One plate is to close the brake of a robot joint and carry the parts that release it. It lies on a flat deck over a Ø52 recess, from which a spring pushes up with 83 N, and four M2.5 studs on Ø71 hold it at −24, 60, 168 and 252°; moving brake parts up to Ø42.4 must dip through its middle, and the Ø48.6 brake plate above them comes down to height 1.6 and needs a rim close under it, against tipping. Heights count from the deck: a fork 47 mm wide over its arms swings on two 2 mm pins at x = −24.5, height 6.5; a solenoid with its axis at y = 29 pushes down with up to 10 N and bolts, by two M2 screws at heights 22 and 32, to a face at y = 35.5; and a cable bundle wants a tie point at radius 30.5 toward −66°, up to height 40. We need 3,000 a year.

All these supports stand up from one flat ring, so the plate is a single piece of 1.52 mm S355, laser-cut with four tabs bent up. Separate brackets would need their own screws on a crowded deck.

The ring is Ø56 outside and Ø45 inside. It covers the recess and still leaves 1.3 mm round the parts that dip through. Its top lies 1.6 − 1.52 = 0.08 mm under the Ø48.6 brake plate, which can tip no further than onto it, so a thicker sheet won't do. Four lugs reach the studs. These are unevenly spaced, so the lugs at 60 and 168° hold 83 / 2 × cos 42° / (cos 42° + cos 54°) = 23 N each, and the other two 18 N.

Two ears 47.6 mm apart take the fork with 0.3 mm on each side. The solenoid's bracket is 10 mm wide. Its push acts 7.3 mm from the sheet's middle, so beside a 2.4 mm screw hole the stress is at most 10 × 7.3 / (7.6 × 1.52² / 6) = 25 MPa, and the bracket stays put. A 5 mm post, 40 mm tall, takes the cable tie.

The inner bend radius equals the sheet's thickness. The plate is zinc-plated.

CAD program (build123d, mm):

```python
"""Preload plate."""

from build123d import *

CLEAR = {2: 2.4, 2.5: 2.9, 3: 3.4, 4: 4.5, 5: 5.5}
PILLAR_R = 35.5
PILLAR_ANGLES = (42, 126, 234, 318)
PILLAR_SCREW = 2.5
SHEET = 1.52
BRAKE_TURN = 66
DECK_BORE = 22.5
PRELOAD_R, LUG_R = 28, 3.8
PIVOT_X = -24.5
PIVOT_Z = 6.5
PIVOT_D = 2
EAR_IN = 23.8
EAR_WIDTH = 6
SOLENOID_Y = 29
SOLENOID = (15, 13, 26)
SOLENOID_SCREWS = (22, 32)
TIE_X, TIE_TOP = 30.5, 40
DOWN = (Align.CENTER, Align.CENTER, Align.MAX)


def radial(r, z, angle):
    """A place on a cylinder, with its z pointing outward."""
    return Rot(0, 0, angle) * Pos(r, 0, z) * Rot(0, 90, 0)


def drill(d, depth):
    Cylinder(d / 2, depth, align=DOWN, mode=Mode.SUBTRACT)


def bent_ear(inside, width, top, t=SHEET):
    """A tab bent up from a sheet that lies on z = 0, its inner face at x = inside."""
    with BuildPart() as ear:
        with BuildSketch(Plane.XZ):
            with Locations((inside - t, 2 * t)):
                Circle(2 * t)
                Circle(t, mode=Mode.SUBTRACT)
                Rectangle(2 * t, 2 * t, align=(Align.MIN, Align.MAX), mode=Mode.INTERSECT)
            with Locations((inside, 2 * t)):
                Rectangle(t, top - 2 * t, align=Align.MIN)
        extrude(amount=width / 2, both=True)
    return ear.part


PRELOAD_EARS = [(90, -PIVOT_X, EAR_IN, EAR_WIDTH, PIVOT_Z + 3), (-90, PIVOT_X, EAR_IN, EAR_WIDTH, PIVOT_Z + 3),
                (90, 0, SOLENOID_Y + SOLENOID[1] / 2, 10, SOLENOID_SCREWS[1] + 3), (-BRAKE_TURN, 0, TIE_X, 5, TIE_TOP)]


def preload_outline():
    with BuildSketch() as outline:
        Circle(PRELOAD_R)
        with Locations(*(Rot(0, 0, angle - BRAKE_TURN) for angle in PILLAR_ANGLES)):
            with Locations((PILLAR_R - 5, 0)):
                SlotCenterToCenter(10, 2 * LUG_R)
            with Locations((PILLAR_R, 0)):
                Circle(CLEAR[PILLAR_SCREW] / 2, mode=Mode.SUBTRACT)
        for turn, shift, inside, width, _ in PRELOAD_EARS:
            with Locations(Rot(0, 0, turn) * Pos(0, shift)):
                Rectangle(inside - SHEET, width, align=(Align.MIN, Align.CENTER))
        Circle(DECK_BORE, mode=Mode.SUBTRACT)
    return outline.sketch


def solenoid_screws():
    return [radial(SOLENOID_Y + SOLENOID[1] / 2 + SHEET, z, 90) for z in SOLENOID_SCREWS]


with BuildPart() as plate:
    extrude(preload_outline(), SHEET)
    add([Rot(0, 0, turn) * Pos(0, shift) * bent_ear(*ear) for turn, shift, *ear in PRELOAD_EARS])
    with Locations((PIVOT_X, 0, PIVOT_Z)):
        Cylinder(PIVOT_D / 2 + 0.1, 2 * PRELOAD_R, rotation=(90, 0, 0), mode=Mode.SUBTRACT)
    with Locations(*solenoid_screws()):
        drill(CLEAR[2], SHEET)

result = plate.part
```
